The caretaker of a pool takes this lid off the robot's belly with the filter on it, and all water and dirt enter through it. Measured from the pool floor at the robot's centre, with x along travel, the hull ends at z 27 round an opening of 192 × 336 mm; two sprung latches, 21 mm wide and 54 mm long, must slide 5 mm along y into windows at y ±168, with sills at z 31.5; two hoops of 3 mm wire are screwed down at x ±76.5, y ±122, and a filter bag ends in an elastic hem, 6 mm high and 4 mm thick. A guard hangs overhead at z 68. The lid passes 18 m³/h, must keep 1.5 kg of wet debris in when the pump stops, and carries 150 N when lifted full of water; 8,000 a year.

Suction must be fast and wide at once. Two slots of 20 × 110 mm pass 18 m³/h at about 1.1 m/s. Staggered along y, they sweep 206 mm, where side by side they would sweep 110 mm. Each has a raised collar with studs, on which a rubber flap shuts when the flow stops.

The plate is 198 × 337 × 3 mm and closes against the hull's edge. A lip up to z 56 stiffens it and holds the bag: the hem hooks under a bead round its top, and the hull stands too close to let it slip out.

A well at each short end takes a latch, with screw bosses and a spring seat. When the lid is loaded, the well's roof presses on the latch, so its screws need only keep it from tilting.

ABS suits this shaded part. It is moulded, with four slides for the underside of the bead.

CAD program (CadQuery, mm):

```python
"""Bottom lid."""

from math import radians, tan
import cadquery as cq

WALL = 3
FINE_DRAFT = 0.6
RIB = 1.8
SMALL_PILOT = 2.3
SMALL_BOSS = 6.5
MEDIUM_PILOT = 2.8
MEDIUM_BOSS = 7.5
LARGE_BOSS = 9.5
HULL_BOTTOM = 27
TUB_R = 4.5
LID_Z, LID_X, LID_Y = HULL_BOTTOM - WALL, 99, 168.5
LIP_X, LIP_Y, LIP_R, LIP_TOP = 95.2, 167.2, 7, 56
HEM_Z, HEM_T, HEM_H = 46.5, 4, 6
LID_PAD_X, LID_PAD_Y = 70, 167.7
INLETS, INLET_W, INLET_L, INLET_TOP = [(-52, -48), (52, 48)], 20, 110, 38
FLAP_T = 1.5
FLAP_SCREW_X = -19
FLAP_SCREWS = (-45, 0, 45)
FLAP_HOLE, FLAP_SEAT = 5, INLET_TOP + 0.8 * FLAP_T
WELL_W, WELL_FROM, WELL_TOP = 22, 106, 43
CATCH_SCREWS = (119, 154)
CATCH_SPRING_Y = 127
WIRE_D = 3
FRAME_X = 80
FRAME_Y = 140
FRAME_FOOT = 39.5
HEEL_R = 5
EYE_R = 3.5
EYE_Y = 122
SPRING_D = 8


def lean(height):
    """How far a drafted wall runs in over a height."""
    return height * tan(radians(FINE_DRAFT))


def copies(shape, places):
    return cq.Workplane("XY").pushPoints(places).eachpoint(lambda loc: shape.moved(loc))


def post(places, d, z0, z1):
    """Round bosses, pins or holes, d across at z0 and narrowing toward z1."""
    height = abs(z1 - z0)
    up = cq.Vector(0, 0, 1 if z1 > z0 else -1)
    cone = cq.Solid.makeCone(d / 2, d / 2 - lean(height), height, cq.Vector(0, 0, z0), up)
    return copies(cone, places)


def cored(places, d, mouth, end):
    """Moulded holes with draft, d across half way down."""
    return post(places, d + lean(abs(end - mouth)), mouth, end)


def rib(places, width, length, z0, z1):
    """Ribs, pads or windows, width by length at z0 and narrowing toward z1."""
    less = 2 * lean(abs(z1 - z0))
    body = (
        cq.Workplane("XY", origin=(0, 0, z0))
        .rect(width, length)
        .workplane(offset=z1 - z0)
        .rect(width - less, length - less)
        .loft(ruled=True)
    )
    return copies(body.val(), places)


def rounded(x, y, radius):
    """The outline of a rectangle of half sizes x and y with round corners."""
    def outline(grow):
        return cq.Sketch().rect(2 * (x + grow), 2 * (y + grow)).vertices().fillet(radius + grow)
    return outline


def stack(*rows):
    """A body through rows of (z, outline)."""
    sections = [sketch.moved(cq.Location(cq.Vector(0, 0, z))) for z, sketch in rows]
    return cq.Workplane("XY").placeSketch(*sections).loft(ruled=True)


def skin(outline, *rows):
    """A drafted body through rows of (z, how far the outline has grown there)."""
    return stack(*[(z, outline(grow)) for z, grow in rows])


FRAME_EYES = [(a * (FRAME_X - EYE_R), b * EYE_Y) for a in (-1, 1) for b in (-1, 1)]
lip_outline, hem_outline = rounded(LIP_X, LIP_Y, LIP_R), rounded(LIP_X, LIP_Y, 0.5)
CATCH_FLOOR = LID_Z + 2.4

seat = FRAME_FOOT - WIRE_D / 2
wells = [(0, s * (WELL_FROM + LID_Y + 2) / 2) for s in (-1, 1)]
studs = [(x + FLAP_SCREW_X * (1 if x > 0 else -1), y + k) for x, y in INLETS for k in FLAP_SCREWS]

lid = skin(rounded(LID_X, LID_Y, TUB_R), (LID_Z, -0.05), (HULL_BOTTOM, 0))
lid = lid.union(skin(lip_outline, (HULL_BOTTOM, -HEM_T), (LIP_TOP, -HEM_T)))

# The bag's hem hooks under this bead. The hull stands too close behind it to let it out, and the bag's own pull presses it up against the bead.
bead = HEM_Z + HEM_H
lid = lid.union(stack(
    (bead, hem_outline(0)),
    (bead + 1, hem_outline(-0.02)),
    (LIP_TOP, rounded(LIP_X - HEM_T + 0.5, LIP_Y - HEM_T + 0.5, 0.5)(0)),
))

# pads that centre the lid between the side panels
half = [(LID_PAD_Y, HULL_BOTTOM - 1), (LID_PAD_Y - 0.1, HULL_BOTTOM + 5), (LIP_Y - HEM_T - 0.5, HEM_Z - 3)]
pad = cq.Workplane("YZ").polyline(half + [(-y, z) for y, z in half[::-1]]).close().extrude(1.2, both=True)
lid = lid.union(copies(pad.val(), [(s * LID_PAD_X, 0) for s in (-1, 1)]))

lid = (
    lid.cut(skin(lip_outline, (LIP_TOP + 1, -2.1 - HEM_T), (HULL_BOTTOM, -2.5 - HEM_T)))
    .union(rib([(0, y) for y in (-100, 0, 100)], 2 * (LIP_X - HEM_T - 1), RIB, HULL_BOTTOM - 1, HULL_BOTTOM + 7))
)

# Inlets, each with a collar on which its flap lies
lid = (
    lid.union(rib(INLETS, INLET_W + 5.4, INLET_L + 5.4, HULL_BOTTOM - 1, INLET_TOP))
    .cut(rib(INLETS, INLET_W + 0.4, INLET_L + 0.4, LID_Z - 1, INLET_TOP + 1))
    .union(post(studs, SMALL_BOSS, HULL_BOTTOM - 1, INLET_TOP))
    .union(post(studs, FLAP_HOLE - 0.2, INLET_TOP - 1, FLAP_SEAT))  # the washers seat on these collars and squeeze the flap by a fifth
    .cut(cored(studs, SMALL_PILOT, FLAP_SEAT + 1, HULL_BOTTOM))
)

# seats of the frames' eyes and heels
heels = [(a * FRAME_X, b * (FRAME_Y - HEEL_R - 2)) for a in (-1, 1) for b in (-1, 1)]
lid = (
    lid.union(post(FRAME_EYES, LARGE_BOSS, HULL_BOTTOM - 1, seat))
    .union(rib(heels, 10, 2.2, HULL_BOTTOM - 1, seat))
    .cut(cored(FRAME_EYES, MEDIUM_PILOT, seat + 1, HULL_BOTTOM))
)

# A well for each latch, with a screw boss near each of its ends, and the seat and the keeper of its spring
housings = [(0, s * (WELL_FROM + LIP_Y - HEM_T - 3) / 2) for s in (-1, 1)]
screws = [(0, s * y) for s in (-1, 1) for y in CATCH_SCREWS]
lid = (
    lid.union(rib(housings, WELL_W + 5, LIP_Y - HEM_T - WELL_FROM + 2, HULL_BOTTOM - 1, WELL_TOP + 2.5))
    .cut(rib(wells, WELL_W, LID_Y + 2 - WELL_FROM, LID_Z - 1, WELL_TOP))
    .union(post(screws, MEDIUM_BOSS, WELL_TOP + 1, LID_Z - 0.2))
    .cut(cored(screws, MEDIUM_PILOT, LID_Z - 1, WELL_TOP + 0.5))
    .union(rib([(0, s * (CATCH_SPRING_Y - 1.1)) for s in (-1, 1)], SPRING_D, 2.4, WELL_TOP + 1, CATCH_FLOOR + 0.6))
    .union(rib([(0, s * (CATCH_SPRING_Y + 6)) for s in (-1, 1)], RIB, 14, WELL_TOP + 1, CATCH_FLOOR + SPRING_D + 1))
)

result = lid
```
